The drone's arm is a 7075-T6 tube, 56 mm outside and 53 mm inside. Two 21 mm holes pierce it, one in the top and one opposite in the bottom, for the motor controllers' plugs. They cut the two sides of the tube that bending loads most. Design a reinforcement for this spot.

Take the holes' common axis as datum. The motors lift with 804 N, 234 mm outboard of it. The plugs must still pass both holes. Inside the tube, 8 mm leads run with their centres 19 mm off the tube's axis, and a capacitor pack that fills the bore starts 46 mm outboard. Nothing may be added outside, where the controllers clamp. The outboard end of the tube, 186 mm away, is open until the motor mount goes on. 40,000 a year.

Bending at the holes is 804 N x 0.234 m = 188 N m. With the holes cut, the tube alone keeps a second moment of about 50,000 mm⁴, and the hole edges, 26 mm from the axis, see 98 MPa before any concentration. A sleeve bonded inside raises that to about 108,000 mm⁴ and brings the stress down to 45 MPa; allow double at the very edge.

The sleeve is 52.8 mm outside, which leaves 0.1 mm all round for glue. Its 48 mm bore clears the leads, which reach 23 mm from the axis. At 80 mm long it ends 6 mm short of the capacitor pack.

It is turned from drawn 7075-T6 tube, the arm's own alloy, and cross-drilled 21 mm in a jig, so the plugs' holes line it up while the glue sets. The end that enters first tapers by 0.6 mm over 6 mm, so that it rides over the glue rather than scraping it off.

CAD program (CadQuery, mm):

```python
"""Tube doubler. Bonded into the outer tube round the sockets' holes, which clock it while the glue sets. Their edges bear 92 MPa at full thrust and 46 in hover."""

import cadquery as cq

TUBE_D = 56
TUBE_WALL = 1.5
GLUE = 0.2  # on the diameter of a bonded seat

POWER_HOLE_D = 21
DOUBLER_D, DOUBLER_BORE, DOUBLER_L, DOUBLER_SCARF = TUBE_D - 2 * TUBE_WALL - GLUE, 48, 80, 6

r, bore, end = DOUBLER_D / 2, DOUBLER_BORE / 2, DOUBLER_L / 2
doubler = (
    cq.Workplane("XZ")
    .polyline([(bore, -end), (r, -end), (r, end - DOUBLER_SCARF), (r - 0.6, end), (bore, end)])
    .close()
    .revolve(360, (0, 0), (0, 1))
)
power_holes = cq.Workplane("XZ").circle(POWER_HOLE_D / 2).extrude(r + 2, both=True)

result = doubler.cut(power_holes)
```
